The front end of a thermal camera's tube needs a cap that holds its window and shades it from rain and sun, outdoors to IP55. From the tube's axis, which lies 14 mm below the lens's, the tube is 116 mm wide, round on top (radius 58 about a point 14 mm up) and flat below at -48, with bevels from (±58, -26) to (±38, -48), their corners rounded to 7 mm, and M3 threads in its end at (±46, 39) and (±43, -33) and a 1 mm gasket gap. The window's frame, centred 14 mm up, has a flange 85 mm across and 4 mm thick, then a 77.7 mm spigot to 10 mm overall; an 81 × 2 O-ring seals it, and a 2 mm ring presses it in from behind with four M3 screws on radius 46. The robot's head stands 72 mm to one side of the axis. Needed: 150 a year.

A flat plate could hold the window, but the hood has to flare and follow the tube's odd outline. So plate and hood are investment-cast in one piece of A356, and only the back, the seats and the holes are machined.

The plate is 10 mm thick, which brings the frame's spigot flush with its front. From behind, a seat of 85.4 mm is sunk 5.6 mm deep. With the 4 mm flange in place, 1.6 mm is left for the 2 mm O-ring, a squeeze of 20%.

The hood stands out 27 mm at the top, where rain and sun come from, and fades to nothing towards the bottom, so water runs off. The outside flares by 8 mm from the cap's back to the hood's tip, and the hood thins from about 4 to 2.5 mm. At its widest it reaches about 66 mm from the axis, clear of the head. Four counterbored holes take the M3 screws into the tube, and four blind threads at the back take the pressing ring.

The part in CadQuery (millimetres):

```python
"""Thermal cap."""

from math import atan2, cos, pi, sin, tan
import cadquery as cq

PITCH = {2: 0.4, 3: 0.5, 4: 0.7, 5: 0.8, 6: 1, 8: 1.25, 10: 1.5, 16: 2}
CLEAR = {2: 2.4, 3: 3.4, 4: 4.5, 5: 5.5, 6: 6.6, 8: 9}
TUBE_R = 58
TUBE_UP = 14
TUBE_KNEE = -26
TUBE_FLOOR = -48
TUBE_SOLE = 38
TUBE_PORTS = [(-46, 39), (46, 39), (-43, -33), (43, -33)]
CAP_T = 10
VISOR_L = 27
VISOR_FLARE = 8
WINDOW_D = 78
PANE_D = 85
PANE_SEAT = 5.6
RETAINER_BOLT_R = 46


def circle_of(radius, count):
    return [(radius * cos(2 * pi * k / count), radius * sin(2 * pi * k / count)) for k in range(count)]


def tapped(d, depth):
    """A blind tapped hole, upwards from the origin, over a pilot drill that goes deeper and ends in its point."""
    core, floor = d - PITCH[d], depth + 3 * PITCH[d]
    return (
        cq.Workplane("XZ")
        .polyline([(0, 0), (d / 2, 0), (d / 2, depth), (core / 2, depth), (core / 2, floor), (0, floor + 0.3 * core)])
        .close()
        .revolve(360, (0, 0, 0), (0, 1, 0))
    )


def tube_section(z, grow=0):
    """Round above, with upright sides, two bevels and a flat sole."""
    r, corner = TUBE_R + grow, 7 + grow
    bevel = atan2(TUBE_KNEE - TUBE_FLOOR, TUBE_R - TUBE_SOLE)
    turn = bevel - pi / 2
    # the corners keep their centres as the section grows
    knee = (TUBE_R - 7, TUBE_KNEE + 7 * tan(-turn / 2))
    sole = (TUBE_SOLE - 7 * tan(bevel / 2), TUBE_FLOOR + 7)
    right = [
        (x + corner * cos(a), y + corner * sin(a))
        for (x, y), angles in ((knee, (0, turn / 2, turn)), (sole, (turn, (turn - pi / 2) / 2, -pi / 2)))
        for a in angles
    ]
    left = [(-x, y) for x, y in reversed(right)]
    return (
        cq.Workplane("XY", origin=(0, 0, z))
        .moveTo(r, TUBE_UP)
        .lineTo(*right[0])
        .threePointArc(right[1], right[2])
        .lineTo(*right[3])
        .threePointArc(right[4], right[5])
        .lineTo(*left[0])
        .threePointArc(left[1], left[2])
        .lineTo(*left[3])
        .threePointArc(left[4], left[5])
        .lineTo(-r, TUBE_UP)
        .threePointArc((0, TUBE_UP + r), (r, TUBE_UP))
        .close()
        .val()
    )


def tube_loft(*sections):
    """A straight flare between sections, from (z, grow)."""
    return cq.Workplane(obj=cq.Solid.makeLoft([tube_section(z, grow) for z, grow in sections], True))


RETAINER_SCREWS = [(x, TUBE_UP + y) for x, y in circle_of(RETAINER_BOLT_R, 4)]


def visor_cut():
    """All that lies before the visor's edge."""
    far = CAP_T + VISOR_L
    bend = (TUBE_UP + 5, far - 8)
    return (
        cq.Workplane("YZ", origin=(-120, 0, 0))
        .polyline([(-120, CAP_T), (TUBE_KNEE - 8, CAP_T), bend, (80, far), (120, far), (120, 2 * far), (-120, 2 * far)])
        .close()
        .extrude(240)
        .edges(cq.selectors.NearestToPointSelector((0, *bend)))
        .fillet(40)
    )


def cap_casting():
    """The front plate with its flared visor, which is longest on top."""
    far = CAP_T + VISOR_L
    inside = tube_loft((CAP_T, -0.5), (far, VISOR_FLARE - 1)).faces("<Z").edges().fillet(1)
    return tube_loft((0, 1.5), (far, 1.5 + VISOR_FLARE)).cut(inside).cut(visor_cut())


cap = (
    cap_casting()
    .copyWorkplane(cq.Workplane(cq.Plane((0, TUBE_UP, 0), (1, 0, 0), (0, 0, -1))))
    .cboreHole(WINDOW_D, PANE_D + 0.4, PANE_SEAT, CAP_T)
    .copyWorkplane(cq.Workplane("XY", origin=(0, 0, CAP_T)))
    .pushPoints(TUBE_PORTS)
    .cboreHole(CLEAR[3], 6, 3.5, CAP_T)
)
for x, y in RETAINER_SCREWS:
    cap = cap.cut(tapped(3, 5.5).translate((x, y, 0)))

result = cap
```
